Two of these a year form the gap side of a rover's left hull, welded to a 1.2 mm belly that is 870 mm long with lower corners set back 23 over 50, and reaching from 85 below the hull's pivot axis to 222 above it. Measured from that axis (forward, up), the wall passes an 88 mm bearing housing and holds its plate by eight M5, six on a 108 circle and two at radius 90, 45° either side of upright; it also takes a link post at (320, 180) with three M5 on a 26 circle, an M6 eye at (355, 66), guard rivets at (405, −10), (300, −65) and (220, −10), and electronics on M4 pairs 76 apart at (235, 150), (160, 150) and (−160, 150). Cooling air leaves through an 84 × 78 filter at (242, 56); the top carries an 11 mm dust seal, lid bows at ±295, and a payload tray at 398, 330 and 261, on M4 threads 22 to 23 inboard; end stops load the plate with 1.8 kN.

The wall is 1.2 mm 5052-H32, laser cut, with a single bend. It does not have to carry the 1.8 kN alone, since the pivot's plate spreads it over eight M5 clinch nuts in 6.4 mm holes, the two upper ones out toward the stops.

The bend makes a rim 30 mm wide along the top. It stiffens the long free edge and gives both the seal and the M4 clinch nuts a seat, with the nuts far enough inboard to leave the seal its strip. The payload tray's three holes are repeated at the tail.

The housing gets an 89 mm hole, half a millimetre clear all round, so the wall never forces it out of line. Air leaves through six upright slots of 60 × 6 mm, about 2,100 mm² in all. They span 66 × 60 mm and so leave the filter a border to stick to. Narrow slots also keep stones off the mat and leave ribs of 6 mm between them.

The part in FreeCAD (millimetres):

```python
"""Left inner wall.

The front is -y and z is the height above the ground, so that the pivot's axis lies at y = 0, z = 250. x = 0 is the face toward the gap.
"""

import math
import FreeCAD as App
import Part
from FreeCAD import Vector

PIVOT_Z = 250                   # just above the axle line
PIVOT_RANGE = 45                # one body against the other, each way
BODY_W = 300
BODY_L = 870
END_Y = BODY_L / 2
SKIN = 1.2
BEND_R = 2
FLOOR_Z, KNEE_Z, RIM_Z = 165, 215, 472
BEVEL = 23                      # set-back of the lower nose
RIM_W = 30
VENT_AT = {-1: (280, 400), 1: (-242, 306)}          # on the right and the left inner wall: each body's air leaves at its nose
VENT_SLOTS = 6
VENT_PITCH = 12
VENT_L = 60
VENT_W = 6
RUB_RIVETS = [(-405, 240), (-300, 185), (-220, 240)]
EYE_AT = (-355, 316)
BOW_Y = 295
BOW_SCREW_X = 128
UNIT_PITCH = 76
WALL_UNITS = {"outer": (-235, 400), "inner": (-160, 400), "inclinometer": (160, 400)}
PIVOT_PCD = 108
PIVOT_ARM_SCREW_R = 90
PIVOT_SHOULDER = (88, 4)
STOP_R = 120
STOP_D = 44
FOOT_NECK = 24
STOP_ANGLE = math.radians(PIVOT_RANGE / 2) + math.asin((FOOT_NECK + STOP_D / 2) / STOP_R)
LINK_AT = (320, 430)
LINK_POST_PCD = 26
PAYLOAD_SCREW_X = 127
PAYLOAD_SCREW_Y = (-398, -330, -261)
CLEAR = {3: 3.4, 4: 4.5, 5: 5.5, 6: 6.6, 8: 9.0}
CLINCH = {4: (5.4, 7.9), 5: (6.4, 8.7)}
RIVET_HOLE = 4.2
X = Vector(1, 0, 0)
Z = Vector(0, 0, 1)
BOTH = (-1, 1)


def down(spots, d, top, depth):
    """Holes that go down from the height top."""
    return [Part.makeCylinder(d / 2, depth, Vector(x, y, top), -Z) for x, y in spots]


def ring_of(count, pcd, start=0):
    """Points on a pitch circle."""
    return [polar(pcd / 2, start + k * 360 / count) for k in range(count)]


def polar(radius, angle):
    return (radius * math.cos(math.radians(angle)), radius * math.sin(math.radians(angle)))


HULL = [(-END_Y, RIM_Z), (-END_Y, KNEE_Z), (BEVEL - END_Y, FLOOR_Z), (END_Y - BEVEL, FLOOR_Z), (END_Y, KNEE_Z), (END_Y, RIM_Z)]
WALL_TOP = RIM_Z - SKIN - BEND_R
ARM_SCREWS = [(k * PIVOT_ARM_SCREW_R * math.sin(STOP_ANGLE), PIVOT_ARM_SCREW_R * math.cos(STOP_ANGLE)) for k in BOTH]
PIVOT_SCREWS = ring_of(6, PIVOT_PCD) + ARM_SCREWS
LINK_POST_SCREWS = ring_of(3, LINK_POST_PCD, 90)
RIM_SCREWS_AT = [(BOW_SCREW_X, BOW_Y), *((PAYLOAD_SCREW_X, y) for y in PAYLOAD_SCREW_Y)]       # at both ends: the wall on the hull's far side has the same rim, and serves the left or the right hull


def through_wall(spots, d, centre=(0, 0), depth=SKIN):
    """Holes at (y, z) through a plate that stands on x = 0."""
    return [Part.makeCylinder(d / 2, depth, Vector(0, centre[0] + y, centre[1] + z), X) for y, z in spots]


def slot(y, z):
    """An upright vent slot through the wall, centred on (y, z)."""
    r = VENT_W / 2
    low, high = z - VENT_L / 2 + r, z + VENT_L / 2 - r
    edges = [
        Part.LineSegment(Vector(0, y + r, low), Vector(0, y + r, high)).toShape(),
        Part.Arc(Vector(0, y + r, high), Vector(0, y, high + r), Vector(0, y - r, high)).toShape(),
        Part.LineSegment(Vector(0, y - r, high), Vector(0, y - r, low)).toShape(),
        Part.Arc(Vector(0, y - r, low), Vector(0, y, low - r), Vector(0, y + r, low)).toShape(),
    ]
    return Part.Face(Part.Wire(edges)).extrude(X * SKIN)


def side_wall():
    """What both walls have: the hull's outline and a rim for gasket, bows and payload tray. The outer face is x = 0."""
    bend = BEND_R + SKIN
    outline = [Vector(0, y, min(z, WALL_TOP)) for y, z in HULL]
    plate = Part.Face(Part.makePolygon(outline + outline[:1])).extrude(X * SKIN)
    corners = [e for e in plate.Edges if e.BoundBox.XLength > SKIN / 2 and e.CenterOfMass.z < KNEE_Z + 1]
    plate = plate.makeFillet(bend, corners)

    def at(x, z):
        return Vector(x, -END_Y, z)

    c = math.sqrt(0.5)
    section = [
        Part.LineSegment(at(RIM_W, RIM_Z), at(bend, RIM_Z)).toShape(),
        Part.Arc(at(bend, RIM_Z), at(bend - bend * c, WALL_TOP + bend * c), at(0, WALL_TOP)).toShape(),
        Part.LineSegment(at(0, WALL_TOP), at(SKIN, WALL_TOP)).toShape(),
        Part.Arc(at(SKIN, WALL_TOP), at(bend - BEND_R * c, WALL_TOP + BEND_R * c), at(bend, RIM_Z - SKIN)).toShape(),
        Part.LineSegment(at(bend, RIM_Z - SKIN), at(RIM_W, RIM_Z - SKIN)).toShape(),
        Part.LineSegment(at(RIM_W, RIM_Z - SKIN), at(RIM_W, RIM_Z)).toShape(),
    ]
    rim = Part.Face(Part.Wire(section)).extrude(Vector(0, BODY_L, 0))
    wall = plate.fuse(rim).removeSplitter()
    return wall.cut(down([(BODY_W / 2 - x, k * y) for x, y in RIM_SCREWS_AT for k in BOTH], CLINCH[4][0], RIM_Z, SKIN))


s = 1

holes = through_wall([(0, PIVOT_Z)], PIVOT_SHOULDER[0] + 1) + through_wall(PIVOT_SCREWS, CLINCH[5][0], (0, PIVOT_Z))
holes += through_wall(LINK_POST_SCREWS, CLEAR[5], (-LINK_AT[0], LINK_AT[1]))
holes += through_wall([EYE_AT], CLEAR[6]) + through_wall(RUB_RIVETS, RIVET_HOLE)
for unit in WALL_UNITS.values():
    holes += through_wall([(0, k * UNIT_PITCH / 2) for k in BOTH], CLEAR[4], unit)
vent_y, vent_z = VENT_AT[s]
holes += [slot(vent_y + (k - (VENT_SLOTS - 1) / 2) * VENT_PITCH, vent_z) for k in range(VENT_SLOTS)]

result = side_wall().cut(holes).removeSplitter()
Part.show(result)
```
